- Steadies the far end of a 16 kg busway starter against the rail's lower lip, and backs a screwed clamp.
- Datum: front face and lower edge of the rail lip; x inward from the outer face of the box's end wall.
- End wall: 4.1 mm holes 28 and 58 mm in front of the lip's face, 2 mm above its edge.
- The box's back is 16 mm in front of the lip's face. Screw head and spanner need that gap too.
- Clamp: M6 screw at x 12, 7 mm below the edge. Its hook, 12 mm wide, bears 12 to 16 mm below the edge and fills the space underneath.
- Load, 174 mm below the hanging point: half the weight 85 mm in front, half a 150 N handle pull 198 mm in front: (80 x 85 + 75 x 198) / 174 = 124 N.
- Indoors; 1,500 a year.

The end wall and the rail lip stand at right angles, so an angle with one bend joins them. It is laser-cut from 3 mm DC01, bent to a 3 mm inner radius and zinc plated. At 1,500 a year that needs no special tool.

The leg on the end wall is 68 mm long and takes both rivets. The foot reaches 24 mm inward, and its rear face lies in the plane of the lip's front face, so it bears flat on the lip. It is 28 mm high: 12 mm overlap the lip, and 16 mm hang below as a seat for the clamp hook. It stops there, because the hook's end lies under it.

Even if the load acts at the foot's tip, bending beside the bend is 124 x 21 / (28 x 3² / 6) = 62 MPa.

In 3 mm plate the foot also leaves 13 mm to the box for the screw head and spanner.

The model, in CadQuery:

```python
"""Far bracket."""

import cadquery as cq

PLATE = 3
M6_CLEAR = 6.6
BACK = 142
LIP_Y = BACK + 16
FLANGE_Y = 80
FOOT_Z = (6, 34)
FOOT_REACH = 24
CLAMP_RIVETS = [(100, 24), (130, 24)]
CLAMP_SCREW = (12, 15)
RIVET_HOLE = 4.1


def clamp_foot():
    """An angle that bears on the front of the lower rail lip; x = 0 lies on the end wall and inward is -X.

    The lip's front face is at y = 158 (LIP_Y), its lower edge at z = 22; +Y points to the rail, +Z up.
    """
    mid_z = sum(FOOT_Z) / 2
    foot = (
        cq.Workplane("XY", origin=(0, 0, FOOT_Z[0]))
        .polyline([
            (0, FLANGE_Y + 10),
            (PLATE, FLANGE_Y + 10),
            (PLATE, LIP_Y),
            (-FOOT_REACH, LIP_Y),
            (-FOOT_REACH, LIP_Y - PLATE),
            (0, LIP_Y - PLATE),
        ])
        .close()
        .extrude(FOOT_Z[1] - FOOT_Z[0])
        .edges(cq.selectors.NearestToPointSelector((0, LIP_Y - PLATE, mid_z)))
        .fillet(PLATE)
        .edges(cq.selectors.NearestToPointSelector((PLATE, LIP_Y, mid_z)))
        .fillet(2 * PLATE)
    )
    rivets = cq.Workplane("YZ").pushPoints(CLAMP_RIVETS).circle(RIVET_HOLE / 2).extrude(PLATE)
    screw = (
        cq.Workplane("XZ", origin=(0, LIP_Y, 0))
        .moveTo(-CLAMP_SCREW[0], CLAMP_SCREW[1])
        .circle(M6_CLEAR / 2)
        .extrude(PLATE)
    )
    return foot.cut(rivets).cut(screw)


result = clamp_foot()
```
